A laboratory bath is emptied at the rear through a hand-turned hollow spigot. This part is the fixed half of that valve. Depths below are from its open mouth.

- The spigot has an M14 x 1.5 thread that enters 9 mm, then a land 10 mm in diameter with an 8 mm neck for the pin. Its cone shuts on the edge of a 6 mm hole at 34 mm.
- A 10 x 2 mm O-ring, centred at 20 mm, seals on the land.
- A 2 mm pin, 16 mm long, crosses at 12.5 mm, 5.2 mm off the axis, and stops the spigot after 4 mm of travel.
- A 9.5 mm stainless drain tube joins the far end on the axis, its end 38 mm from the mouth.
- The body passes a slot 24 mm wide in the cabinet's rear panel.
- Liquid: water, glycol, alcohol or silicone oil, -40 to 200 °C, 0.02 bar.
- 2,500 a year.

The liquids and the stainless tube, which is to be welded on, point to 304 stainless, and every main feature is round, so the body is turned from bar. At 22 mm diameter it leaves 1 mm on each side in the slot and 4 mm of wall round the thread.

The bores step down from the mouth: thread to 11 mm, its 12.5 mm core drill to 14 mm, a 10.2 mm bore to 34 mm, then the 6 mm way. The step at 34 mm is the valve's seat. The pin crosses in the drilled length behind the thread, so its hole does not cut the thread.

The O-ring's groove is 13.2 mm in diameter. Against the 10 mm land this leaves 1.6 mm for a 2 mm ring, a squeeze of 20%. It is 2.6 mm wide, so the ring has room to spread.

At the far end a 9.6 mm socket, 6 mm deep, locates the tube for welding. The body is 44 mm long. The pin's hole is drilled in a jig after turning.

The part in OpenSCAD (millimetres):

```openscad
// Drain body.

$fn = 96;

DRAIN_D = 22;
DRAIN_L = 44;
DRAIN_THREAD = [14, 1.5];
// depths
DRAIN_TAPPED = 11;
DRAIN_DRILLED = 14;
DRAIN_RING = 20;
DRAIN_SEAT = 34;
DRAIN_SOCKET = 6;
DRAIN_BORE = 10.2;
DRAIN_WAY = 6;
RING_GROOVE = [13.2, 2.6];
DRAIN_PIN = [2, 16];
DRAIN_PIN_AT = [5.2, -12.5];
COIL_TUBE = [9.5, 0.7, 20];

DRAIN_OUTLINE = [[DRAIN_D - 2, 0], [DRAIN_D, -1], [DRAIN_D, -DRAIN_L]];

d = DRAIN_THREAD[0];
pitch = DRAIN_THREAD[1];

// A cutter about z that reaches equally far up and down.
module hole(d, reach) {
    cylinder(h = 2 * reach, d = d, center = true);
}

// A solid about z from [diameter, z] corners.
module turned(outline) {
    rotate_extrude()
        polygon(concat(
            [[0, outline[0][1]]],
            [for (p = outline) [p[0] / 2, p[1]]],
            [[0, outline[len(outline) - 1][1]]]
        ));
}

difference() {
    turned(DRAIN_OUTLINE);

    for (bore = [
        [d, DRAIN_TAPPED],
        [d - pitch, DRAIN_DRILLED],
        [DRAIN_BORE, DRAIN_SEAT],
        [DRAIN_WAY, DRAIN_L]
    ])
        hole(bore[0], bore[1]);

    translate([0, 0, -DRAIN_RING])
        hole(RING_GROOVE[0], RING_GROOVE[1] / 2);

    translate([0, 0, -DRAIN_L])
        hole(COIL_TUBE[0] + 0.1, DRAIN_SOCKET);

    translate([DRAIN_PIN_AT[0], 0, DRAIN_PIN_AT[1]])
        rotate([90, 0, 0])
            hole(DRAIN_PIN[0], DRAIN_D);
}
```
